- Small ledges inside a vehicle's frame carry an electronics tray and two cable ducts. Six go into each vehicle, three a side: 900 a year.
- Each stands on the flat inner face of an 8 mm steel side plate, which lies 230 mm from the centre line. The ledge's top is level with the plate's top edge.
- The tray is fixed by two M4 screws a side, 209 mm from the centre line and 20 mm apart along the vehicle.
- A duct is 25 mm wide, centred on the same 209 mm line, and takes one M4 screw at a ledge.
- Load: under 20 N on each, with the shocks of a concrete floor.
- The same piece should serve left and right, tray and duct.

At under 20 N the load sets nothing here; the threads do. I take 5 mm mild steel, which gives an M4 seven turns, so no nut is needed where a spanner would hardly reach.

The ledge is a laser-cut rectangle, 34 x 36 mm, welded to the side plate along its 36 mm edge. It reaches in to 196 mm from the centre line, just past the duct's inner side at 196.5, so the duct lies on it over its full width. The two free corners are rounded to 6 mm.

Both threads are in every piece, although a duct uses only one of them. That keeps all six alike. The plate is flat and has no top or bottom of its own, so it is simply turned over for the other side.

The part in CadQuery (millimetres):

```python
"""Tray rest, drawn at its place in the vehicle: x from the centre line, y from the middle of the length with the front at -y. Only z starts at the ledge's underside, so its top is at 5."""

import cadquery as cq

WEB_X = 230
REST_X, REST_Y, REST_T = 196, (-262, -226), 5  # place of the front pair, which carries the electronics tray; the cable ducts lie on the same piece farther back
DUCT_X = 209
REST_SCREWS = [(DUCT_X, y) for y in (-254, -234)]


def make_tray_rest():
    front, rear = REST_Y
    return (
        cq.Workplane("XY")
        .box(WEB_X - REST_X, rear - front, REST_T, centered=False)
        .translate((REST_X, front, 0))
        .edges("|Z and <X")
        .fillet(6)
        .cut(cq.Workplane("XY").pushPoints(REST_SCREWS).circle(4 / 2).extrude(REST_T))
    )


result = make_tray_rest()
```
